The straight middle of a robot's upper arm runs between a flange below and the elbow housing above.

- Both neighbours are aluminium, end in Ø130 round faces 644 mm apart, and are welded on. Their backing spigots can be turned to suit any bore.
- The 20 kg payload hangs 1,668 mm from the lower end when the arm is level. Under it, the upper end may sag by 0.25 mm at most against the lower end.
- Wires run inside, with plugs 19 mm across.
- An air inlet's bracket is held by two M4 screws, 106 and 117 mm from the lower end, at 95°.
- Rubber plugs for Ø12 and Ø6 holes sit at 199 and 224 mm, at −65°.
- Low mass matters; 800 a year.

Stiffness sets the least wall, not strength. In 6061 at Ø130, a 4 mm wall would sag 0.27 mm under 196 N at 1,668 mm, just over the limit. With 5 mm it would be 0.22 mm, and with 6 mm it is 0.19 mm. I take 6 mm because it also gives the bracket's M4 screws a thread one and a half diameters long, so no insert or boss is needed. The tube weighs about 4.1 kg.

Extruded tube comes in this section, so the part is sawn to 644 mm and drilled. Steel would be stiffer, but couldn't be welded to the aluminium neighbours.

Both ends are plain and square, because the neighbours' spigots do the centring. The two M4 threads and the Ø12 and Ø6 plug holes are the only openings, and all are in the lower half.

The model, in FreeCAD:

```python
"""Upper arm tube."""

import FreeCAD as App
import Part
from FreeCAD import Vector

UPPER_ARM = 1000  # J2 to J3
UPPER = {"tube": 130, "wall": 6, "face": 108, "height": 78}
ELBOW = {"neck": 170}
UPPER_TUBE_LENGTH = UPPER_ARM - ELBOW["neck"] - UPPER["face"] - UPPER["height"]
HOLE_PLUGS = {"Large": {"hole": 12, "station": 385}, "Small": {"hole": 6, "station": 410}}  # black, in the upper arm's front
HOLE_PLUG_ANGLE = -65
UNION = {"station": 280, "angle": 95}  # takes the station's air hose
BRACKET = {"stations": (12, 23), "m": 4}  # holds that union


def from_outside(angle, radius, z):
    outward = App.Rotation(Vector(0, 0, 1), angle).multVec(Vector(1, 0, 0))
    return outward * radius + Vector(0, 0, z), outward


def drill(places, diameter, depth):
    return [Part.makeCylinder(diameter / 2, depth + 1, point - outward * depth, outward) for point, outward in places]


def bracket_threads():
    """In the upper arm's tube, for the air inlet's bracket"""
    foot = UNION["station"] - UPPER["face"] - UPPER["height"]
    return [from_outside(UNION["angle"], UPPER["tube"] / 2, foot + z) for z in BRACKET["stations"]]


def plug_hole(plug):
    return from_outside(HOLE_PLUG_ANGLE, UPPER["tube"] / 2, plug["station"] - UPPER["face"] - UPPER["height"])


tube = Part.makeCylinder(UPPER["tube"] / 2, UPPER_TUBE_LENGTH)
bore = Part.makeCylinder(UPPER["tube"] / 2 - UPPER["wall"], UPPER_TUBE_LENGTH + 2, Vector(0, 0, -1))
tube = tube.cut(bore)

holes = drill(bracket_threads(), BRACKET["m"], UPPER["wall"] + 1)
for plug in HOLE_PLUGS.values():
    holes += drill([plug_hole(plug)], plug["hole"], UPPER["wall"] + 1)
tube = tube.cut(holes)

result = tube
Part.show(result)
```
